- For the outer left wing of an inspection drone, 60 a year: the lower skin ahead of the aileron, bonded to a foam core and to a rib at each end.
- Datum: the leading edge at the skin's inboard end; x outboard, y aft, z up from the chord, in mm.
- Section: NACA, 4% camber, chord 227 and thickness 33 at x 0. At x 535 the leading edge is at y 26, the chord 158 and the thickness 21.5.
- Aileron: its round nose turns ±20° about an axis at z 3.4, from y 194 at x 0 to y 161 at x 535. The nose radius falls from 5.8 to 4.4. The aileron itself starts at x 56; inboard of it the inner rib's fixed trailing edge stands 0.3 to 0.5 behind this skin.
- Servo cover: 64.5 × 46, corners 4, centred at x 243, y 102, square to the aileron's axis. It is screwed to a frame that is bonded inside this skin round the window, and comes off for service.
- The upper skin joins at the chord plane.
- The foam core is a lattice with cells up to 27 wide.
- 670 Pa at 3 g, sun, rain.

The aileron takes the place of the trailing edge, so this skin needs an end of its own. I turn it up into a short rear wall that reaches the chord plane 1 mm ahead of the aileron's nose and follows its taper. With the upper skin's wall it closes the wing in front of the gap. The wall leans aft by 0.6 mm toward its open edge, as draft, so the skin still leaves its mould.

It is ASA, 1.1 mm, vacuum-formed in a hollow mould: the outer face comes out true, and the material stands sun. The foam core behind carries the air load. Across its widest cell, 27 mm, 670 Pa bends the sheet by only about 0.02 mm, so it needs no ribs.

One window is routed afterwards for the servo cover, 65.3 × 46.8 mm, which is 0.4 mm of gap all round. It is turned by 3.5° with the aileron's axis, so that servo and pushrod stand square to the hinge. Its corners follow the cover's.

CAD program (build123d, mm):

```python
"""Left outer lower skin. x runs from the aircraft's middle and y from the leading edge at the wing's root, so the brief's datum lies at x 690.1, y 22.9, z 0."""

import math
from functools import cache
from build123d import *

GLUE = 0.1  # bond line
CAMBER = 0.04
ROOT_X = 219
JOINT_X = 690
PANEL_END = 1225
TIP_X = 1249
ROOT_FOIL, TIP_FOIL = (0, 287, 43), (50, 155, 21)  # leading edge, chord, thickness
TRAILING_EDGE = 2.4  # two skins thick
SKIN = 1.1
SKIN_GAP = 0.09
AILERON_HINGE = (217, 184)
AILERON_Z = 3.4
AILERON_R = (5.8, 4.4)
HORN_X = 955
HINGE_GAP = 1
SERVO_COVER_X = (-49.5, 15)
SERVO_COVER_Y = (-100, -54)
CUT = Mode.SUBTRACT
FAR = 2000


def block(x0, x1, y0, y1, z0, z1):
    return Solid.make_box(abs(x1 - x0), abs(y1 - y0), abs(z1 - z0), Plane((min(x0, x1), min(y0, y1), min(z0, z1))))


def pad(width, length, radius, z0, z1, x=0, y=0):
    """An upright block with round corners."""
    outline = Face(Wire.make_rect(width, length, Plane((x, y, z0))))
    return Solid.extrude(outline.fillet_2d(radius, outline.vertices()), (0, 0, z1 - z0))


def mix(a, b, share):
    return [p + (q - p) * share for p, q in zip(a, b)]


def foil_points(lead, chord, thick, camber, edge, wall=0, back=None):
    """A NACA four-digit section as (y, z), from the upper trailing edge round the nose to the lower; back cuts it short."""
    def skin(s):
        f = s * s
        mean = camber * chord * (1 - ((f - 0.4) / (0.4 if f < 0.4 else 0.6)) ** 2)
        half = 5 * thick * (0.2969 * abs(s) - 0.126 * f - 0.3516 * f ** 2 + 0.2843 * f ** 3 - 0.1036 * f ** 4) + edge / 2 * f
        return Vector(lead + chord * f, mean + math.copysign(half, s))
    end = 1 if back is None else math.sqrt((back - lead) / chord)
    spots = [end * (1 - k / 14) for k in range(29)]
    ways = [(skin(s + 1e-4) - skin(s - 1e-4)).normalized() for s in spots]
    return [(skin(s).X + wall * way.Y, skin(s).Y - wall * way.X) for s, way in zip(spots, ways)]


def foil_wire(points, *tail):
    curve = Edge.make_spline(points, parameters=list(range(len(points))))
    closing = [curve @ 1, *tail, curve @ 0]
    return Wire([curve, *(Edge.make_line(a, b) for a, b in zip(closing, closing[1:]))])


def wing_foil(x):
    return mix(ROOT_FOIL, TIP_FOIL, (x - ROOT_X) / (TIP_X - ROOT_X))


def wing_edge(x):
    return sum(wing_foil(x)[:2])


def aileron_axis(x):
    """The hinge's y and the aileron's nose radius at x."""
    return mix((AILERON_HINGE[0], AILERON_R[0]), (AILERON_HINGE[1], AILERON_R[1]), (x - JOINT_X) / (PANEL_END - JOINT_X))


def rear_web(x):
    hinge, radius = aileron_axis(x)
    return hinge - radius - HINGE_GAP


def wing_wire(x, wall=0, back=None, web=False):
    """The wing's section at x. With web it ends in the drafted wall ahead of the aileron."""
    back = rear_web(x) - 0.9 * wall - 0.6 if web else back
    points = [Vector(x, y, z) for y, z in foil_points(*wing_foil(x), CAMBER, TRAILING_EDGE, wall, back)]
    return foil_wire(points, *[Vector(x, back + 0.6, 0)] * web)


@cache
def wing(x0, x1, wall=0, short=0, web=False):
    """The wing from x0 to x1, wall inside its skin and ending short of its trailing edge."""
    return Solid.make_loft([wing_wire(x, wall, wing_edge(x) - short, web) for x in (x0, x1)], ruled=True)


AILERON_SWEEP = math.degrees(math.atan2(AILERON_HINGE[1] - AILERON_HINGE[0], PANEL_END - JOINT_X))
AILERON = Pos(HORN_X, aileron_axis(HORN_X)[0], AILERON_Z) * Rot(0, 0, AILERON_SWEEP)
OUTER_PANEL = (JOINT_X + GLUE, PANEL_END - 2 * GLUE)
SERVO_MIDDLE = (sum(SERVO_COVER_X) / 2, sum(SERVO_COVER_Y) / 2)
SERVO_COVER_SIZE = (SERVO_COVER_X[1] - SERVO_COVER_X[0], SERVO_COVER_Y[1] - SERVO_COVER_Y[0])


def servo_outline(more, z0, z1):
    return pad(*(size + 2 * more for size in SERVO_COVER_SIZE), 4 + more, z0, z1, *SERVO_MIDDLE)


def servo_window():
    return [AILERON * servo_outline(0.4, -30, -4)]


def skin(panel, side, windows=()):
    web = panel == OUTER_PANEL
    with BuildPart() as shell:
        add(wing(*panel, web=web))
        add(block(0, FAR, -FAR, FAR, side * SKIN_GAP, -side * 50), mode=CUT)
        add(wing(panel[0] - 1, panel[1] + 1, SKIN, 1.2, web), mode=CUT)
        if windows:
            add(windows, mode=CUT)
    return shell.part


@cache
def make_outer_lower_skin_left():
    return skin(OUTER_PANEL, -1, servo_window())


result = make_outer_lower_skin_left()
```
